We need the right-hand side member of a spraying drone's frame. It joins a front and a rear corner block and rises 14° toward the tail.

Datum: front end, on the centreline; v runs along the member, h upward.
- The corner blocks' seats are 30 wide, 60 high and 520.7 mm apart. From each, a plug 25.7 × 55.7 mm reaches 36 mm inward.
- M6 bolts cross the plugs at (v, h) = (10, −18), (25, 18), (495.7, −18) and (510.7, 18).
- Tank hangers, outer face, M5: (213.5, −16.5), (221.7, 16.5), (445.4, −16.5), (453.6, 16.5).
- Battery guide, inner face, M5: v = 64 and 109.4, h = 0.
- Cross member, top face, M5: v = 265 and 297.

Allow 200 N m of vertical bending and 300 N down at each hanger. Power leads run through the inside. It is rained on and hosed down daily. 300 a year.

The plugs and the leads both call for a hollow member, and the seats give its outside. Standard 30 × 60 × 2 mm box in 6061-T6 leaves 26 × 56 mm inside, so the plugs have a nominal 0.15 mm a side for adhesive. An extruded box can be 0.4 mm or more off its nominal height, which would use up that gap. A corner block's plug is therefore tried in both ends of each sawn piece before it is drilled, and a piece that it won't enter isn't used.

Its section modulus is 5,300 mm³. The worst place is a 7 mm hole in the top wall, where about 4,700 mm³ is left: 200,000 / 4,700 = 43 MPa, against a yield of about 240.

Nobody can reach inside to hold a nut, and a 2 mm wall is thin for an M5 thread. The eight M5 points therefore get 7 mm holes for rivet nuts. The M6 bolts pass right through 6.6 mm holes.

Water will get in with the leads. A 4 mm hole in the floor at v = 44, just past the front plug at the low end, lets it out.

The piece is sawn square to length, drilled in a jig and anodised; the jig is its only tooling.

The part in CadQuery (millimetres):

```python
"""Right rail."""

import math
import cadquery as cq

BOX_W, BOX_H, BOX_WALL = 30, 60, 2
SLOPE = 14
FRONT_PIN_Y = -332
REAR_PIN_Y = 215
SHOULDER_Y = 17
RAIL_COLLAR = 4  # along the rail, from each end of RAIL_RUN to the corner block's seat
RAIL_RUN = REAR_PIN_Y - FRONT_PIN_Y - 2 * SHOULDER_Y
RAIL_L = RAIL_RUN / math.cos(math.radians(SLOPE)) - 2 * RAIL_COLLAR
MID_BEAM_AT = 281
MID_SCREW_OFF = 16
RIVET_NUT_HOLE = 7
WEEP_D, WEEP_OFF = 4, 8  # rain and wash water leave the boxes through their floors, beyond the spigots' epoxy
RAIL_SPIGOT = 36
RAIL_BOLTS = ((10, -18), (25, 18))
PACK_Y = -221
GUIDE_SCREW_Y = 22
GUIDE_Y = PACK_Y - 6
HANGER_YS = (-100, 125)
HANGER_SCREW = 17


def turned(point, angle, about=(0, 0)):
    """A point (x, y) turned about another."""
    c, s = math.cos(math.radians(angle)), math.sin(math.radians(angle))
    x, y = point[0] - about[0], point[1] - about[1]
    return about[0] + x * c - y * s, about[1] + x * s + y * c


def on_rail(y):
    """Distance along a rail from its front end."""
    return (y - FRONT_PIN_Y - SHOULDER_Y) / math.cos(math.radians(SLOPE)) - RAIL_COLLAR


def rail_holes(side):
    """The rail lies along y from its front end; side is the x of its outer face."""
    wall = BOX_WALL + 2
    bolts = [(v, h) for v, h in RAIL_BOLTS] + [(RAIL_L - v, -h) for v, h in RAIL_BOLTS]
    hangers = [turned((on_rail(y), s * HANGER_SCREW), -SLOPE, (on_rail(y), 0)) for y in HANGER_YS for s in (-1, 1)]
    guides = [(on_rail(GUIDE_Y + s * GUIDE_SCREW_Y), 0) for s in (-1, 1)]
    mids = [(0, MID_BEAM_AT + s * MID_SCREW_OFF) for s in (-1, 1)]
    outer = cq.Workplane("YZ", origin=(side * BOX_W / 2, 0, 0))
    inner = cq.Workplane("YZ", origin=(-side * BOX_W / 2, 0, 0))
    top = cq.Workplane("XY", origin=(0, 0, BOX_H / 2))
    floor = cq.Workplane("XY", origin=(0, 0, -BOX_H / 2))
    return [
        outer.pushPoints(bolts).circle(6.6 / 2).extrude(-side * BOX_W),
        outer.pushPoints(hangers).circle(RIVET_NUT_HOLE / 2).extrude(-side * wall),
        inner.pushPoints(guides).circle(RIVET_NUT_HOLE / 2).extrude(side * wall),
        top.pushPoints(mids).circle(RIVET_NUT_HOLE / 2).extrude(-wall),
        floor.center(0, RAIL_SPIGOT + WEEP_OFF).circle(WEEP_D / 2).extrude(wall),
    ]


side = 1

rail = (
    cq.Workplane("XZ")
    .rect(BOX_W, BOX_H)
    .rect(BOX_W - 2 * BOX_WALL, BOX_H - 2 * BOX_WALL)
    .extrude(-RAIL_L)
)
for holes in rail_holes(side):
    rail = rail.cut(holes)

result = rail
```
